A vacuum chuck is wanted for 100 mm wafers that are sprayed with dilute ammonia and peroxide, then spun dry at 3,000 rpm. It stops from full speed in 0.1 s. No metal may touch the wafer, and tweezers must be able to take its edge.

Heights are from the shoulder of the spindle's neck, on which the chuck stands. Above it rises a nose of 13.98 mm diameter, 18 mm high, with an O-ring at 6 mm and suction of 80 kPa through its middle. A cross slot in the nose, 3.2 mm wide and open upward from 11.5 mm, is there to drive the chuck.

Round the neck the turntable's hub has a 44 mm bore. The table's top lies at 18 mm. When the table carries a polishing plate instead of a wafer, that plate's underside is at 34 mm, and nothing may touch it.

The wafer is centred by six coned plastic pins, 2 mm across and 12 mm long. The operator pulls the chuck off by hand for cleaning. Quantity: 20 a year.

Suction has to hold the wafer by its back alone, since clamps would shade its edge. The chuck is turned from PVDF rod, which stands these chemicals and keeps metal away from the wafer.

The face is 96 mm across, so the wafer overhangs by 2 mm, with a ledge 4 mm below for the tweezers. Three ring grooves and a cross, 2 mm wide and 0.8 mm deep, spread the suction: 1,150 mm² x 0.08 MPa = 92 N. Outside them a 10.6 mm land, lapped flat, seals.

Six 1.9 mm holes on a 102.6 mm circle grip the 2 mm pins and leave the wafer 0.3 mm of play all round. The face lies 30 mm up and the pin tips at 32, which is 2 mm under the polishing plate.

The 40 mm stem clears the hub by 2 mm. Its 14 mm socket slides over the nose and O-ring, so the chuck pulls off. A 2.9 mm cross hole takes a pressed 3 mm pin that drops into the slot. The hole's ends must be plugged, or it would leak vacuum.

The model, in build123d:

```python
"""Chuck. Its z = 0 is the disc's underside, 20 mm above the neck's shoulder; TABLE_Z, CHUCK_Z and PIN_Z are heights over the floor, where the shoulder lies at 940."""

from build123d import *

TABLE_Z = 958
CHUCK_D, CHUCK_T, CHUCK_Z = 108, 10, TABLE_Z + 2  # wafer chuck 100
CHUCK_FACE_D, CHUCK_LEDGE = 96, 6  # the wafer overhangs the face, so that tweezers take its edge
CENTRING_HOLE = 1.9
CENTRING_RING = 102.6
CENTRING_COUNT = 6
CHUCK_GROOVES, GROOVE_W, GROOVE_DEEP = (12, 24, 36), 2, 0.8
CHUCK_STEM_D, CHUCK_STEM_L, CHUCK_SOCKET_Z = 40, 20, -1
NOSE_D = 14
VACUUM_BORE = 5
PIN_HOLE = 2.9
PIN_Z = 954.5
LOW = (Align.CENTER, Align.CENTER, Align.MIN)
CUT = Mode.SUBTRACT
RIGHT = (1, 0, 0)


def aim(at, z_dir, x_dir=None):
    """A place whose z points along z_dir; on a wall its y points up."""
    return Plane(at, x_dir or (RIGHT if z_dir[2] else (-z_dir[1], z_dir[0], 0)), z_dir).location


def disc(d, z0, z1, mode=Mode.ADD):
    with Locations((0, 0, z0)):
        Cylinder(d / 2, z1 - z0, align=LOW, mode=mode)


def rims(part, d, *heights):
    """The round edges of that diameter at those heights."""
    return [e for e in part.edges().filter_by(GeomType.CIRCLE) if abs(2 * e.radius - d) < 0.01 and any(abs(e.arc_center.Z - z) < 0.01 for z in heights)]


with BuildPart() as chuck:
    disc(CHUCK_D, 0, CHUCK_LEDGE)
    disc(CHUCK_FACE_D, 0, CHUCK_T)
    disc(CHUCK_STEM_D, -CHUCK_STEM_L, 0)
    disc(NOSE_D, -CHUCK_STEM_L, CHUCK_SOCKET_Z, CUT)
    disc(VACUUM_BORE, CHUCK_SOCKET_Z, CHUCK_T, CUT)
    chamfer(rims(chuck, CHUCK_FACE_D, CHUCK_T), 0.4)
    chamfer(rims(chuck, NOSE_D, -CHUCK_STEM_L), 0.8)
    with BuildSketch(Plane.XY.offset(CHUCK_T)):  # grooves spread the suction
        for radius in CHUCK_GROOVES[::-1]:
            Circle(radius + GROOVE_W / 2)
            Circle(radius - GROOVE_W / 2, mode=CUT)
        for turn in (0, 90):
            Rectangle(2 * CHUCK_GROOVES[-1], GROOVE_W, rotation=turn)
    extrude(amount=-GROOVE_DEEP, mode=CUT)
    with PolarLocations(CENTRING_RING / 2, CENTRING_COUNT):
        Hole(CENTRING_HOLE / 2)
    with Locations(aim((0, 0, PIN_Z - CHUCK_Z), RIGHT)):
        Cylinder(PIN_HOLE / 2, CHUCK_STEM_D, mode=CUT)

result = chuck.part
```
